- Eight of these hold a drone's top plate over its floor plate; 2,400 a year.
- Datum: the floor plate's top face. The top plate's underside is at z = 28 mm.
- From below an M3 screw enters 5 or 7 mm, depending on the place. From above another enters 5.5 mm.
- Worst pull on the lower screw: 109 N, when an arm clamped by the same screw lifts at full throttle.
- Printed eyes of the side covers and holders slide down over it. Their bores are hexagons 5.3 mm across flats, and they must not turn on it.
- It is held by a spanner while the lower screw is driven.
- Outdoor use, with constant vibration.

The hexagonal eyes and the spanner both want flats, so I start from 5 mm hexagon bar in 6061-T6. It slides in the 5.3 mm eyes with 0.15 mm on each side and cannot spin. The bar is sawn, then faced, bored and tapped on a lathe, and anodised for use outdoors.

The length of 28 mm sets the height of the bay, so both ends are faced square. Their corners are bevelled at 45° to a 4.8 mm face, which leads the eyes on.

A 2.5 mm bore runs right through: it is the tapping size for both ends and saves weight. M3 threads go in 9 mm from each end, 2 mm more than the longest screw needs, so no screw bottoms before it clamps. Around the thread 1 mm of metal is left at the flats. That is a section of 21.7 − 7.1 = 14.6 mm², and 109 N loads it with only 7.5 MPa.

The model, in CadQuery:

```python
"""Standoff."""

import math

import cadquery as cq

BAY = 28  # height of the electronics bay
STANDOFF_AF, STANDOFF_THREAD = 5, 9  # hexagon bar

face = STANDOFF_AF / 2 - 0.1
turned = (
    cq.Workplane("XZ")
    .polyline([(0, 0), (face, 0), (face + 1, 1), (face + 1, BAY - 1), (face, BAY), (0, BAY)])
    .close()
    .revolve(360, (0, 0), (0, 1))
)

result = (
    cq.Workplane("XY")
    .polygon(6, STANDOFF_AF / math.cos(math.radians(30)))
    .extrude(BAY)
    .intersect(turned)
    .faces(">Z")
    .workplane()
    .hole(2.5)
    # M3
    .faces(">Z")
    .workplane()
    .hole(3, STANDOFF_THREAD)
    .faces("<Z")
    .workplane()
    .hole(3, STANDOFF_THREAD)
)
```
